A small field robot has a steel tub. Its front bay holds the steering and gets wet; the bay behind it holds motor drivers. This part keeps the water out of the dry bay.

Heights are from the tub's floor, sideways places from its middle.
- The tub is welded from mild steel and powder coated. It is 244 mm wide inside, and its cover lies 245.5 mm above the floor.
- Along the machine there are 22 mm between the drivers' tray and the swinging steering links.
- One 7 mm motor cable crosses. It comes from a terminal 84 mm to the left and 46 mm up, and goes to a motor 50 mm to the left and 151 mm up, which rocks with the axle.
- Load: thrown water and mud only.
- 20 a year.

The wall has to close the whole section of the tub, so it is a plain rectangle of 244 × 245.5 mm, from side to side and from the floor to the cover. Only splashes load it, so 2 mm sheet is enough, and it takes little of the 22 mm between tray and links.

I choose S235, laser cut. It can be welded to the tub's floor and sides, which closes those seams, and is then coated together with the tub.

The fourth seam can't be welded, because the cover has to come off. The top edge is cut to the cover's nominal height, so without a seal thrown water gets through wherever the cover doesn't lie quite flat, anywhere along 244 mm. I close this seam with a bead of neutral silicone sealant from side to side. It is laid from the front bay once the cover is on, with the tub's front panel off to reach it. The bead has to be cut before the cover comes off, and a new one laid when it is back on.

The only opening is a 9 mm hole for the cable, which leaves room for a rubber grommet round the 7 mm sheath. It sits 80 mm left of the middle, nearly in line with the driver's terminal. At 177 mm above the floor it lies higher than the motor's cable entry and well clear of water on the floor.

CAD program (CadQuery, mm):

```python
"""Splash wall, drawn lying flat: x runs sideways from the tub's middle, with left negative, and y is the height above the ground, where the tub's floor is at 123."""

import cadquery as cq

TUB_HALF = 125
TUB_BOTTOM = 120
DECK_Z = 370
STEEL = 3
SKIN = 1.5
TUB_TOP = DECK_Z - SKIN
TUB_INSIDE = TUB_HALF - STEEL
SPLASH_WALL = 2
SPLASH_LEAD = (-80, 300)
SPLASH_HOLE = 9

FLOOR_Z = TUB_BOTTOM + STEEL

wall = (
    cq.Workplane("XY")
    .center(0, (TUB_TOP + FLOOR_Z) / 2)
    .rect(2 * TUB_INSIDE, TUB_TOP - FLOOR_Z)  # welded on three sides; the top edge gets a bead of sealant once the cover is on
    .extrude(SPLASH_WALL)
)
wall = wall.cut(cq.Workplane("XY").pushPoints([SPLASH_LEAD]).circle(SPLASH_HOLE / 2).extrude(SPLASH_WALL))

result = wall
```
